One plate above and one below carry the 8 kg door of a laboratory exposure chamber, each holding a 10 mm pivot pin upright by a weld on the plate's far side; 240 are needed a year, and cleaning agents reach them. From the pin's axis, with x to the right and y to the rear, the cabinet's left face is at x = -12, the lower plate lies under its frame from y = 25.5 and the upper one on a spacer from y = 28, four M5 screws enter at (10, 38), (32, 38), (21, 105) and (13, 61), and two 6 mm locating pins stand at (32, 56) and (32, 106). The plate must shift 1 mm either way in y to set the door gasket, a cover's side wall needs the space left of x = -10 behind y = 26, a foot begins at x = 46, and a shove on the open door puts 1,250 N sideways on the lower pin, 7 mm off the plate's face.

The lower plate hangs from its screws, so the sideways force and the door's weight bend it most across the front pair: 1,250 N x 10 mm plus 80 N x 38 mm is about 15.5 N m. There the two slots leave 35 mm of its width, and at 6 mm thick the stress is 74 MPa. At 3 mm it would be about 260 MPa, past the 210 MPa yield of stainless 304.

The outline is laser-cut from 304, which needs no coat that the adjustment would scrape off. A 24 mm nose round the pin widens to 47 mm over the frame. Behind the cabinet's front the left edge steps in by 7 mm to clear the cover.

The screw holes are slots 6 mm wide with 2 mm between centres, which gives the 1 mm of travel each way. The locating pins run in slots 6.2 mm wide in the same direction, so the plate slides but can't swivel. The pin's hole is cut small, then drilled and reamed to 10 mm. The plate is flat, so one shape serves top and bottom.

CAD program (CadQuery, mm):

```python
"""Hinge plate."""

import cadquery as cq

CLEAR = {3: 3.4, 4: 4.5, 5: 5.5, 8: 8.5}  # clearance holes, by thread
WIDTH = 820
FRONT, REAR = -210, 300  # outer faces of the front plate and the rear covers
FRAME_Y = (FRONT + REAR) / 2
POST_X = 385
POSTS_Y = (FRAME_Y - 215, FRAME_Y + 215)
PIVOT_X, PIVOT_Y = -398, -231
HINGE_T, HINGE_NOSE, HINGE_W, HINGE_BACK, HINGE_INSET = 6, 12, 54, 118, 7
HINGE_HOLES = ((10, 38), (32, 38), (21, 105), (-POST_X - PIVOT_X, POSTS_Y[0] - PIVOT_Y))  # from the pivot
HINGE_SET = 1  # the plates slide this far either way, to set the gasket's squeeze
PILOTS = ((32, 56), (32, 106))  # from the pivot: pins in slots, which keep a plate from turning
PILOT_D = 6
PILOT_PLAY = 0.2
PIN_D = 10

left, step = -WIDTH / 2 - PIVOT_X, FRONT - PIVOT_Y
slot_d, pilot_d = CLEAR[5] + 0.5, PILOT_D + PILOT_PLAY

plate = (
    cq.Workplane("XY")
    .polyline([(left, -HINGE_NOSE), (HINGE_NOSE, -HINGE_NOSE), (left + HINGE_W, step + 8),
               (left + HINGE_W, HINGE_BACK), (left + HINGE_INSET, HINGE_BACK), (left + HINGE_INSET, step), (left, step - 8)])
    .close()
    .extrude(HINGE_T)
)
plate = plate.edges("|Z").edges("<Y").fillet(HINGE_NOSE - 2)
plate = plate.edges("|Z").filter(lambda e: e.Center().y > 1).fillet(4)

holes = (
    cq.Workplane("XY")
    .pushPoints(HINGE_HOLES)
    .slot2D(2 * HINGE_SET + slot_d, slot_d, 90)
    .pushPoints(PILOTS)
    .slot2D(2 * HINGE_SET + pilot_d, pilot_d, 90)
    .pushPoints([(0, 0)])
    .circle(PIN_D / 2)
    .extrude(HINGE_T)
)

result = plate.cut(holes)
```
